Inside a sealed camera pod, one part must aim and cool the imager and join the two shells. Heights count from the rear shell's ledge, forward.

- Rear shell: opening 32.6 mm round with flats 22 apart, corners R4.5, up to 2.7; M1.6 threads at x = ±13, reached from the front by 12 mm screws.
- Front shell: the same opening from 2.7 to 11.8, then 0.4 smaller all round from 12.9 to 20.7. M2 screws come through each flat at x = ±6, height 10.2.
- A 1 mm O-ring seals each shell. The front one must pass the screw holes unharmed.
- Imager: 21 x 18 x 8, corners R2, front face at 8.4, M1.6 threads in that face at x = ±8.6, lens 13 mm. Its lead leaves at the back. It gives off 0.5 W.
- A push on the nose bends the rear joint with 2 N m.
- 200 a year.

This is a plug that fills both openings with 0.05 mm of play all round. I mill it from 6061-T6, which leads the imager's heat into the shells, and anodise it with the imager's seat kept bare.

The imager enters from the back into a 21.4 x 18.4 mm pocket and is screwed against a 1.2 mm web. That face alone sets its aim. A 13.2 mm hole passes the lens.

From 11.8 the outline steps in by 0.4 mm, as the front shell does. The front O-ring therefore slides past the screw holes without touching them and is squeezed only beyond. Both grooves are 1.3 mm wide and leave 0.8 mm for the 1 mm cord.

An oblong pocket in front takes the heads of the imager's and the rear shell's screws. Beside it the metal stays solid up to 12.2, so each flat holds two M2 threads 3.4 mm deep. Ahead of that only a rim remains, which saves weight. The part ends at 15.6.

The model, in FreeCAD:

```python
"""Core carrier. z points forward, and the rear shell's ledge lies at z = 7.8: take 7.8 off for the brief's heights."""

import math

import FreeCAD as App
import Part
from FreeCAD import Vector

POD_SCREW_X = 6
POD_SCREW_Z = 18
M16_CLEAR = 1.8  # M1.6
M2 = 2
M2_CORE = 1.6
M2_PITCH = 0.4
GROOVE_W = 1.3
GLAND = 0.8
MOUTH_R, MOUTH_FLAT, MOUTH_CORNER, MOUTH_PLAY = 16.3, 11, 4.5, 0.05
NOSE_STEP = 0.4
NOSE_STEP_AT = 19.6
CARRIER_BACK, CARRIER_FRONT, CARRIER_SEALS = 7.8, 23.4, [(8.4, 0), (21.3, NOSE_STEP)]  # start and inset
CARRIER_SCREWS = [(x, 0) for x in (-13, 13)]
CARRIER_WEB = 17.4
CARRIER_POCKET = (29.4, 10)
CARRIER_STEP = 20
CARRIER_RIM = 2
POD_TAP = 3.4
CORE_SIZE = (21, 18)
CORE_CORNER = 2
CORE_FRONT = 16.2
LENS_R = 6.5
CORE_SCREWS = [(x, 0) for x in (-8.6, 8.6)]
DOWN = Vector(0, 0, -1)


def blind_holes(part, places, direction, d, depth):
    return part.cut([Part.makeCylinder(d / 2, depth, place, direction) for place in places])


def tapped_holes(part, places, direction, depth, d, core, pitch):
    part = blind_holes(part, places, direction, d, depth)
    return blind_holes(part, places, direction, core, depth + 1.6 * pitch)


def mouth(inset=0.0):
    """The opening of both pod shells, or an outline so much inside it."""
    r, flat, corner = MOUTH_R - inset, MOUTH_FLAT - inset, MOUTH_CORNER - inset
    # centre of the corner arc, which touches both the circle and the flat
    y = flat - corner
    x = math.sqrt((r - corner) ** 2 - y ** 2)
    a = math.atan2(y, x)
    mid = (a + math.pi / 2) / 2
    rx, ry = r * math.cos(a), r * math.sin(a)
    mx, my = x + corner * math.cos(mid), y + corner * math.sin(mid)
    edges = []
    for s in (1, -1):
        edges += [
            Part.Arc(Vector(s * rx, -s * ry, 0), Vector(s * r, 0, 0), Vector(s * rx, s * ry, 0)).toShape(),
            Part.Arc(Vector(s * rx, s * ry, 0), Vector(s * mx, s * my, 0), Vector(s * x, s * flat, 0)).toShape(),
            Part.LineSegment(Vector(s * x, s * flat, 0), Vector(-s * x, s * flat, 0)).toShape(),
            Part.Arc(Vector(-s * x, s * flat, 0), Vector(-s * mx, s * my, 0), Vector(-s * rx, s * ry, 0)).toShape(),
        ]
    return Part.Face(Part.Wire(edges))


def carrier_pocket():
    length, width = CARRIER_POCKET
    r = width / 2
    x = length / 2 - r
    return Part.Face(Part.Wire([
        Part.LineSegment(Vector(-x, -r, 0), Vector(x, -r, 0)).toShape(),
        Part.Arc(Vector(x, -r, 0), Vector(x + r, 0, 0), Vector(x, r, 0)).toShape(),
        Part.LineSegment(Vector(x, r, 0), Vector(-x, r, 0)).toShape(),
        Part.Arc(Vector(-x, r, 0), Vector(-x - r, 0, 0), Vector(-x, -r, 0)).toShape(),
    ]))


def prism(outline, z, height):
    """The outline, extruded upwards from z."""
    return outline.translated(Vector(0, 0, z)).extrude(Vector(0, 0, height))


def core_room(play=0.0):
    length, width = CORE_SIZE[0] + 2 * play, CORE_SIZE[1] + 2 * play
    box = Part.makeBox(length, width, CORE_FRONT, Vector(-length / 2, -width / 2, 0))
    return box.makeFillet(CORE_CORNER + play, [e for e in box.Edges if e.BoundBox.ZLength > 1])


carrier = prism(mouth(MOUTH_PLAY), CARRIER_BACK, NOSE_STEP_AT - CARRIER_BACK)
carrier = carrier.fuse(prism(mouth(NOSE_STEP + MOUTH_PLAY), NOSE_STEP_AT, CARRIER_FRONT - NOSE_STEP_AT))
carrier = carrier.removeSplitter()
end_edges = [e for e in carrier.Edges
             if min(abs(e.CenterOfMass.z - CARRIER_BACK), abs(e.CenterOfMass.z - CARRIER_FRONT)) < 1e-4]
carrier = carrier.makeChamfer(0.2, end_edges)
for z, inset in CARRIER_SEALS:
    carrier = carrier.cut(prism(mouth(-1), z, GROOVE_W).cut(prism(mouth(inset + GLAND), z, GROOVE_W)))
carrier = carrier.cut(core_room(0.2))  # the imager seats on bare metal, which aims and cools it
carrier = carrier.cut(prism(carrier_pocket(), CARRIER_WEB, CARRIER_FRONT))
carrier = carrier.cut(prism(mouth(CARRIER_RIM), CARRIER_STEP, CARRIER_FRONT))
carrier = blind_holes(carrier, [Vector(0, 0, CARRIER_FRONT)], DOWN, 2 * LENS_R + 0.2, CARRIER_FRONT)
screws = [Vector(x, y, CARRIER_WEB) for x, y in CORE_SCREWS + CARRIER_SCREWS]
carrier = blind_holes(carrier, screws, DOWN, M16_CLEAR, CARRIER_WEB)
for side in (-1, 1):
    spots = [Vector(x, side * (MOUTH_FLAT - MOUTH_PLAY), POD_SCREW_Z) for x in (-POD_SCREW_X, POD_SCREW_X)]
    carrier = tapped_holes(carrier, spots, Vector(0, -side, 0), POD_TAP, M2, M2_CORE, M2_PITCH)

result = carrier.removeSplitter()
Part.show(result)
```
